First reduction gear of a hobby-sized servo that tilts a fork. Heights in mm along its pin.
- Pin: hardened steel, 1 mm across, fixed; a third gear sits on it from 5.45 up.
- Motor pinion, 6.0 mm away: 8 teeth, module 0.3, from 2.8 to 4.4. 16,000 rpm, 1.6 mN m at stall. Reduction here: 4 to 1.
- Next wheel, 6.6 mm away on the other side: 36 teeth, module 0.3, from 3.95 to 5.2. Reduction there: 4.5 to 1.
- Tooth form: 25°, pinions shifted out by 0.3 module, wheels in.
- Support below: a boss 4.4 across, top at 2.7, with a relief 3.2 across in its middle.
- Greased, quiet enough for a classroom.
- 30,000 a year.

At 4,000 rpm this gear is fast but lightly loaded. The motor's stall gives 1.6 x 4 = 6.4 mN m, so the small pinion pushes with 6.4 / 1.2 = 5.3 N over the next wheel's 1.25 mm. Plain nylon carries that and runs quietly.

The wheel has 32 teeth and is 0.9 mm thick, from 2.8 to 3.7. That leaves 0.25 mm to the next wheel, which passes over it. The pinion has 8 teeth and goes on to 5.35, past the next wheel's far face and 0.1 mm short of the gear above.

With so few teeth the root is small: 0.92 mm radius, thanks to the outward shift. The bore is 1.08 mm, so 0.38 mm of wall remains. The gear is moulded in one piece and filled through a ring round the bore, which keeps the teeth round. The mark this leaves runs in the boss's relief.

The model, in CadQuery:

```python
"""Servo first gear."""

import math
import cadquery as cq

BACKLASH, ROOT_FLARE = 0.12, 0.2  # in modules
FINE_MODULE = 0.3
SERVO_TEETH = ((8, 32), (8, 36), (10, 34), (8, 25))  # pinion and wheel of each stage, 191 to 1
SERVO_FORM = dict(pressure=25, shift=0.3, addenda=(0.9, 1))
SERVO_PIN = 1
PIN_PLAY = 0.08
SERVO_LEVELS = ((2.8, 3.7, 5.35), (3.95, 5.2, 7.85), (5.45, 7.7, 11.6))  # wheel from, wheel to, pinion to


def half_tooth(teeth, pressure, shift, r):
    """Half the angle of an involute tooth at radius r, in modules."""
    pressure = math.radians(pressure)
    there = math.acos(min(1, teeth / 2 * math.cos(pressure) / r))
    return (math.pi / 2 + 2 * shift * math.tan(pressure) - BACKLASH / 2) / teeth + math.tan(pressure) - pressure - math.tan(there) + there


def gear_outline(plane, module, teeth, pressure, shift, addenda, dedendum=1.25):
    """Involute teeth, one of them on +x. Pinions are shifted out; wheels give up as much."""
    way, addendum = (1, addenda[0]) if teeth < 17 else (-1, addenda[1])
    base = teeth / 2 * math.cos(math.radians(pressure))
    root, tip = teeth / 2 - dedendum + way * shift, teeth / 2 + addendum + way * shift
    neck = root + 1.25 * ROOT_FLARE
    foot = max(neck, base)
    flank = [(r, half_tooth(teeth, pressure, way * shift, r)) for r in (foot, 0.6 * foot + 0.4 * tip, tip)]
    step, gap = 2 * math.pi / teeth, flank[0][1]
    descent = [(foot, gap), *([(neck, gap)] if neck < foot else []), (root, gap + ROOT_FLARE / root)]
    floor = descent + [(r, step - angle) for r, angle in descent[::-1]]

    def spot(r, angle):
        return (module * r * math.cos(angle), module * r * math.sin(angle))

    outline = plane.moveTo(*spot(foot, -gap))
    for k in range(teeth):
        turn = k * step
        rising = [spot(r, turn - angle) for r, angle in flank]
        falling = [spot(r, turn + angle) for r, angle in flank[::-1]]
        outline = (
            outline.threePointArc(rising[1], rising[2])
            .lineTo(*falling[0])
            .threePointArc(falling[1], falling[2])
        )
        for r, angle in floor[1:]:
            outline = outline.lineTo(*spot(r, turn + angle))
    return outline.close()


def toothed(module, teeth, z, **form):
    """A gear over the span z."""
    plane = cq.Workplane("XY", origin=(0, 0, z[0]))
    return gear_outline(plane, module, teeth, **form).extrude(z[1] - z[0])


low, step, high = SERVO_LEVELS[0]
wheel = toothed(FINE_MODULE, SERVO_TEETH[0][1], (low, step), **SERVO_FORM)
pinion = toothed(FINE_MODULE, SERVO_TEETH[1][0], (step, high), **SERVO_FORM)
bore = cq.Workplane("XY", origin=(0, 0, low)).circle((SERVO_PIN + PIN_PLAY) / 2).extrude(high - low)

result = wheel.union(pinion).cut(bore)
```
